This body carries a 1.1 kg indoor pushing robot; x runs forward and y left from its middle, z up from the ground, in mm. It holds four 25 mm gearmotors (24.4 cans, 7 bosses, M3 screws 17 apart; axes x ±45.5, z 34; faces y ±66.5; 0.36 N m each), a board at z 40.5 (M3 at (−24.5, −58.5), (24.5, −58.5), (−24.5, 23.5), (14.5, −0.5)), a battery bracket at z 55 (M3 at (11, ±57), (−60.5, ±52.5)) whose leads drop at (−8, 42.5) and (−2, 42.5), the latter with a 4 mm fuse in it, a 19.2 x 13 snap-in switch at x −65.5, a 14 x 5.4 USB socket behind (y −28, z 18), a floor lid, and a front wedge at x 81.5 on M3 screws (y ±14, ±42, z 12.5), adjustable 1 up and down from behind and pushed with 42 N. Tyres start at y ±74.8; front wiring stays visible, eight M3 holes stay free, and 50 are needed yearly.

So many neighbours at fixed places suit one upturned tub, printed in PETG with its deck on the bed. Posts, pillars and motor saddles then rise from the deck without support.

- **Size:** 163 x 139 x 50 mm, with 4 mm walls and a 5 mm deck. This leaves 5.3 mm to the tyres.
- **Motors:** each gearbox sits in a 1 mm recess that centres it. A saddle cut to the can has a tunnel for a cable tie, which steadies the motor's far end.
- **Wedge:** upright slots, 3.4 x 5.4 mm, give the 1 mm each way. Holes of 6.5 mm in the rear wall, in line with them, pass screws and key. A tapered key on the front face locates the wedge sideways.
- **Snap-in parts:** the deck is thinned to 1.6 mm at the switch, and the rear wall at the USB socket.
- **Deck:** a 38 x 30 mm window shows the front wiring, and 20 holes of 3.4 mm stay free. A post beside the lead opening takes a tie.
- **Underside:** a 3 mm rebate sinks the lid flush.

CAD program (build123d, mm):

```python
"""Shell. An upturned tub; z = 0 is its lower rim."""

from build123d import *

AXLE_X = 45.5  # half the wheelbase
TYRE_D = 68
AXLE_Z = TYRE_D / 2
WHEELS = {"front right": (1, -1, 18), "front left": (1, 1, 15), "rear left": (-1, 1, 0), "rear right": (-1, -1, 12)}  # end, side, angle of the spokes
CLEAR_D = 3.4
INSERT_D = 4
INSERT_HOLE = 6  # depth of a blind insert hole
BOSS_D = 9
PLAY = 0.3  # a side, at printed faces
EDGE = 0.3  # chamfer on edges that lie on the print bed
LEAD_IN = 0.5
BODY_L, BODY_W, BODY_H, BODY_R = 163, 139, 50, 20
BODY_Z = 5  # ground clearance
DECK = 5
WALL = 4
WINDOW_L, WINDOW_W, WINDOW_R, WINDOW_X = 38, 30, 2, 39
HATCH_W = 18  # opening in the deck under each slot of the bracket
MOUNT_PITCH_X, MOUNT_PITCH_Y, MOUNT_Y = 30, 10, 57.5  # four holes over each motor
NOSE_HOLE_X, NOSE_HOLE_Y = 65.5, 24
FLANK_HOLE_X, FLANK_HOLE_Y = 11, 57
DECK_HOLES = [(end * x, side * y) for end in (1, -1) for side in (1, -1) for x, y in [
    *[(AXLE_X + i * MOUNT_PITCH_X / 2, MOUNT_Y + j * MOUNT_PITCH_Y / 2) for i in (1, -1) for j in (1, -1)],
    (NOSE_HOLE_X, NOSE_HOLE_Y), (FLANK_HOLE_X, FLANK_HOLE_Y)]]
BRACKET_SCREWS = [(x, side * y) for side in (-1, 1) for x, y in [
    (FLANK_HOLE_X, FLANK_HOLE_Y), (-AXLE_X - MOUNT_PITCH_X / 2, MOUNT_Y - MOUNT_PITCH_Y / 2)]]
SPARE_HOLES = [hole for hole in DECK_HOLES if hole not in BRACKET_SCREWS]
MOTOR_RECESS = 1  # pilot for the gearbox
SADDLE_L, SADDLE_T, SADDLE_Y, SADDLE_DROP = 22, 7, 26, 7  # rib that each motor can is tied into; it ends SADDLE_DROP above the axis
SADDLE_WEB, SADDLE_R = 1.6, 2  # between the can and the tie's tunnel, and the tunnel's rounded ends
PANEL = 1.6  # wall that the switch and the USB socket snap into
FLOOR = 3
REBATE = 2
SKIRT = WALL - REBATE  # wall left round the floor cover
FLOOR_SCREWS = [(end * 70.5, side * 58.5) for end in (1, -1) for side in (1, -1)]
WEDGE_SCREW_Z, WEDGE_SCREW_PITCH, WEDGE_SCREWS = 12.5, 28, 4
WEDGE_SCREW_Y = [(k - (WEDGE_SCREWS - 1) / 2) * WEDGE_SCREW_PITCH for k in range(WEDGE_SCREWS)]
WEDGE_TRAVEL = 1  # up and down, in the front wall's slots
ACCESS_D = 6.5  # holes in the rear wall that pass each wedge screw and a straight 200 mm key
KEY_L, KEY_W, KEY_H = 16, 8, 1.6  # tapered key that locates the wedge sideways
PLATE_FRONT = 20
CRADLE_L = 70
CRADLE_W = 84
CRADLE_WALL = 4
CRADLE_X = PLATE_FRONT - CRADLE_L / 2
SLOT_L, SLOT_W = 41, 9
LEAD_HOLE_X = (7, 13)
GEARBOX_D, GEARBOX_L = 25, 21
CAN_D, CAN_L, END_CAP_L = 24.4, 28.5, 2.5
MOTOR_L = GEARBOX_L + CAN_L + END_CAP_L
MOTOR_BOSS_D = 7
MOTOR_PITCH = 17
MOTOR_Y = BODY_W / 2 - WALL + MOTOR_RECESS  # gearbox face
SWITCH_L = 21
SWITCH_W = 15
SWITCH_CUT_L = 19.2
SWITCH_CUT_W = 13
SWITCH_X, SWITCH_HOLE_L = -NOSE_HOLE_X, SWITCH_CUT_L + 0.2
SWITCH_ROOM = 1  # round its rim in the bracket, and round its snaps under the deck
USB_L = 16
USB_W = 9
USB_R = 2
USB_CUT_L, USB_CUT_W = 14, 5.4
USB_X, USB_Y, USB_Z = WALL - PANEL - BODY_L / 2, -WEDGE_SCREW_PITCH, 18
BOARD_L = 58
BOARD_FROM, BOARD_TO, BOARD_NOTCH = -40, 51, (-9, 29)  # its ends in y, and the corner that is cut away under the window
BOARD_Y, BOARD_SEAT = -23, 40.5  # its origin in the robot, and the height of its posts' ends
BOARD_EDGE = 4.5
BOARD_HOLE_X = BOARD_L / 2 - BOARD_EDGE
BOARD_HOLES = [(BOARD_HOLE_X, BOARD_FROM + BOARD_EDGE), (-BOARD_HOLE_X, BOARD_FROM + BOARD_EDGE), (BOARD_HOLE_X, BOARD_TO - BOARD_EDGE), (-14.5, 22.5)]
REST_D, REST_POSTS = 5, [(BOARD_HOLE_X, 2.5), (-BOARD_HOLE_X, 2.5), (BOARD_NOTCH[0] + BOARD_EDGE, BOARD_TO - BOARD_EDGE)]  # plain posts behind the sockets
SUPPLY_WIRE = 1.7
DROP_Y = CRADLE_W / 2 - CRADLE_WALL + SLOT_W / 2  # the battery leads go down the middle of the left slot
FUSE_D = 4
ANCHOR_L = 12
ANCHOR_T = 7
ANCHOR_H = 13
ANCHOR_R = 1
ANCHOR_X, ANCHOR_Y = CRADLE_X + sum(LEAD_HOLE_X) / 2, DROP_Y + (SUPPLY_WIRE + ANCHOR_T) / 2
FUSE_X = CRADLE_X + LEAD_HOLE_X[1]
TIE_W = 2.5
ON_BASE = (Align.CENTER, Align.CENTER, Align.MIN)
UNDER_BASE = (Align.CENTER, Align.CENTER, Align.MAX)


def in_robot(x, y):
    """A place on the board, in the robot's x and y."""
    return -x, BOARD_Y + y


axle, ceiling = AXLE_Z - BODY_Z, BODY_H - DECK
with BuildPart() as shell:
    with BuildSketch():
        RectangleRounded(BODY_L, BODY_W, BODY_R)
    extrude(amount=BODY_H)
    with BuildSketch():
        RectangleRounded(BODY_L - 2 * WALL, BODY_W - 2 * WALL, BODY_R - WALL)
    extrude(amount=ceiling, mode=Mode.SUBTRACT)

    # Pillars and rebate for the floor cover
    with Locations(*FLOOR_SCREWS):
        Cylinder(BOSS_D / 2, ceiling, align=ON_BASE)
    with BuildSketch():
        RectangleRounded(BODY_L - 2 * SKIRT, BODY_W - 2 * SKIRT, BODY_R - SKIRT)
    extrude(amount=FLOOR, mode=Mode.SUBTRACT)
    chamfer(shell.faces().sort_by(Axis.Z)[0].inner_wires()[0].edges(), LEAD_IN)
    with Locations(*[(x, y, FLOOR) for x, y in FLOOR_SCREWS]):
        Cylinder(INSERT_D / 2, INSERT_HOLE, align=ON_BASE, mode=Mode.SUBTRACT)

    # Window, hatches and holes in the deck
    with BuildSketch(Plane.XY.offset(ceiling)):
        with Locations((WINDOW_X, 0)):
            RectangleRounded(WINDOW_L, WINDOW_W, WINDOW_R)
        with Locations(*[(CRADLE_X, side * (CRADLE_W / 2 - CRADLE_WALL + SLOT_W - HATCH_W / 2)) for side in (1, -1)]):
            RectangleRounded(SLOT_L, HATCH_W, WINDOW_R)
    extrude(amount=DECK, mode=Mode.SUBTRACT)
    chamfer(shell.faces().sort_by(Axis.Z)[-1].edges(), EDGE)
    with BuildSketch(Plane.XY.offset(ceiling)):
        with Locations(*SPARE_HOLES):
            Circle(CLEAR_D / 2)
        with Locations(*BRACKET_SCREWS):
            Circle(INSERT_D / 2)
    extrude(amount=DECK, mode=Mode.SUBTRACT)

    # Closed cut-out for the main switch
    with Locations((SWITCH_X, 0, ceiling)):
        Box(SWITCH_W + 2 * SWITCH_ROOM, SWITCH_L + 2 * SWITCH_ROOM, DECK - PANEL, align=ON_BASE, mode=Mode.SUBTRACT)
        Box(SWITCH_CUT_W, SWITCH_HOLE_L, DECK, align=ON_BASE, mode=Mode.SUBTRACT)

    # Motor seats: a saddle with a tunnel for the tie, pilot recess, boss hole and plain screw holes
    with Locations(*[(end * AXLE_X, side * SADDLE_Y, axle + SADDLE_DROP) for end, side, _ in WHEELS.values()]):
        Box(SADDLE_L, SADDLE_T, ceiling - axle - SADDLE_DROP, align=ON_BASE)
    with BuildSketch(Plane.XZ.offset(SADDLE_Y), Plane.XZ.offset(-SADDLE_Y)):
        with Locations((AXLE_X, axle), (-AXLE_X, axle)):
            Rectangle(SADDLE_L, 2 * (ceiling - axle))
            RectangleRounded(SADDLE_L, CAN_D + 2 * SADDLE_WEB, SADDLE_R, mode=Mode.SUBTRACT)
    extrude(amount=TIE_W / 2 + PLAY, both=True, mode=Mode.SUBTRACT)
    for end, side, _ in WHEELS.values():
        with Locations(Location((end * AXLE_X, side * MOTOR_Y, axle), (-side * 90, 0, 0))):
            Cylinder(CAN_D / 2, MOTOR_L, align=UNDER_BASE, mode=Mode.SUBTRACT)
            Cylinder(GEARBOX_D / 2 + PLAY, MOTOR_RECESS, align=UNDER_BASE, mode=Mode.SUBTRACT)
            Cylinder(MOTOR_BOSS_D / 2 + PLAY, WALL, align=ON_BASE, mode=Mode.SUBTRACT)
            with GridLocations(MOTOR_PITCH, 0, 2, 1):
                Cylinder(CLEAR_D / 2, WALL, align=ON_BASE, mode=Mode.SUBTRACT)

    # Key and upright slots for the wedge, and the access holes in line with them
    nose = Plane((BODY_L / 2, 0, WEDGE_SCREW_Z - BODY_Z), x_dir=(0, 1, 0), z_dir=(1, 0, 0))
    with BuildSketch(nose):
        Rectangle(KEY_L, KEY_W)
    extrude(amount=KEY_H, taper=45)
    with BuildSketch(nose):
        with Locations(*[(y, 0) for y in WEDGE_SCREW_Y]):
            SlotCenterToCenter(2 * WEDGE_TRAVEL, CLEAR_D, rotation=90)
    extrude(amount=-WALL, mode=Mode.SUBTRACT)
    with BuildSketch(nose.offset(-BODY_L)):
        with Locations(*[(y, 0) for y in WEDGE_SCREW_Y]):
            Circle(ACCESS_D / 2)
    extrude(amount=WALL, mode=Mode.SUBTRACT)

    # Recess and cut-out for the USB socket
    port = Plane((USB_X, USB_Y, USB_Z - BODY_Z), x_dir=(0, 0, 1), z_dir=(1, 0, 0))
    with BuildSketch(port):
        RectangleRounded(USB_L + 2 * LEAD_IN, USB_W + 2 * LEAD_IN, USB_R + LEAD_IN)
    extrude(amount=PANEL - WALL, mode=Mode.SUBTRACT)
    with BuildSketch(port):
        Rectangle(USB_CUT_L, USB_CUT_W)
    extrude(amount=PANEL, mode=Mode.SUBTRACT)

    # Posts for the board
    seat = BOARD_SEAT - BODY_Z
    with Locations(*[(*in_robot(*hole), seat) for hole in BOARD_HOLES]):
        Cylinder(BOSS_D / 2, ceiling - seat, align=ON_BASE)
        Cylinder(INSERT_D / 2, INSERT_HOLE, align=ON_BASE, mode=Mode.SUBTRACT)
    with Locations(*[(*in_robot(*post), seat) for post in REST_POSTS]):
        Cylinder(REST_D / 2, ceiling - seat, align=ON_BASE)

    # Anchor for the battery leads: it leans in under the left hatch, and has a groove for the fuse
    with BuildSketch(Plane.XY.offset(ceiling)):
        with Locations((ANCHOR_X, ANCHOR_Y)):
            RectangleRounded(ANCHOR_L, ANCHOR_T, ANCHOR_R)
        with Locations((FUSE_X, DROP_Y)):
            Circle(FUSE_D / 2, mode=Mode.SUBTRACT)
    extrude(amount=-ANCHOR_H)
    with BuildSketch(Plane.YZ.offset(ANCHOR_X)):
        Polygon((DROP_Y, ceiling), (DROP_Y, ceiling - SLOT_W / 2), (DROP_Y + SLOT_W / 2, ceiling), align=None)
    extrude(amount=ANCHOR_L / 2, both=True, mode=Mode.SUBTRACT)

result = shell.part
```
